- Top of a drone's exchangeable battery. The whole pack, about 7.5 kg, hangs from it.
- Datum: centre of the lid, x lengthwise.
- Two hooks of aluminium 6061-T6 carry it at the ends. Each has a locating tenon 6 × 18 mm and 2 mm deep, centred at x = -96 and x = +100 mm.
- The tub below is held by four M4 countersunk screws at (±103.5, ±45), and has a foam seal round its rim.
- Packs stand at 104 mm pitch, in a bay 222 mm long.
- Load: about 300 N through the hooks at full thrust without cargo.
- All packs must interchange, so the hooks must sit true.
- Rain; 360 a year.

Hooks that carry the pack for good are best welded on, so the lid is 5052-H32, a sheet alloy that welds easily and resists weather. It stays flat, and a laser cuts the outline and the hooks' seats. The screw holes are drilled and countersunk.

The plate is 220 × 103 mm, which leaves 1 mm between neighbours. At 3 mm thick it takes the 2 mm tenons, and a countersink 2.25 mm deep still leaves 0.75 mm of straight hole.

Two mortises, 6.2 × 18.2 mm, hold the hooks in place for welding with 0.1 mm of play all round. They follow the hooks' uneven positions. The laser cuts them right through the lid, inside the line where the foam meets the tub's rim, so left open they would let rain creep in under the hooks. Each hook is therefore welded from below too: weld fills the 1 mm left under its tenon, fused to tenon and lid all round, and is dressed flush before the lid is anodised and the seal goes on.

The screw heads sink flush, so nothing catches a glove. The edges are tumbled, and the lid is anodised after welding.

The part in FreeCAD (millimetres):

```python
"""Pack lid."""

import FreeCAD as App
import Part
from FreeCAD import Vector

BOTH = (1, -1)
CLEAR = {3: 3.4, 4: 4.5, 5: 5.5, 6: 6.6, 8: 9}
BAR_X = (135, 377)
PACK_KEY = 2
PACK_L = 220
PACK_W = 103
PACK_X = 256
PACK_LID_T = 3
PORT = (103.5, 45)
HOOK_W = 18
HOOK_TENON = (20, 26, 2)
TENON_PLAY = 0.1


def four(u, v):
    return [(a * u, b * v) for a in BOTH for b in BOTH]


HOOKS_X = [x + PACK_KEY - PACK_X for x in BAR_X]

lid = Part.makeBox(PACK_L, PACK_W, PACK_LID_T, Vector(-PACK_L / 2, -PACK_W / 2, 0))
lid = lid.makeFillet(3, [e for e in lid.Edges if e.BoundBox.ZLength > PACK_LID_T / 2])

cuts = []
for x, way in zip(HOOKS_X, BOTH):  # mortises for the hooks' tenons: weld fills the last 1 mm from below, against rain
    u0, u1 = sorted((x + way * (HOOK_TENON[0] - TENON_PLAY), x + way * (HOOK_TENON[1] + TENON_PLAY)))
    cuts.append(Part.makeBox(u1 - u0, HOOK_W + 2 * TENON_PLAY, PACK_LID_T, Vector(u0, -HOOK_W / 2 - TENON_PLAY, 0)))
for x, y in four(*PORT):
    hole = Part.makeCylinder(CLEAR[4] / 2, PACK_LID_T - 2.25, Vector(x, y, 0))
    sink = Part.makeCone(CLEAR[4] / 2, 4.5, 2.25, Vector(x, y, PACK_LID_T - 2.25))
    cuts.append(hole.fuse(sink))

for tool in cuts:
    lid = lid.cut(tool)

result = lid.removeSplitter()
Part.show(result)
```
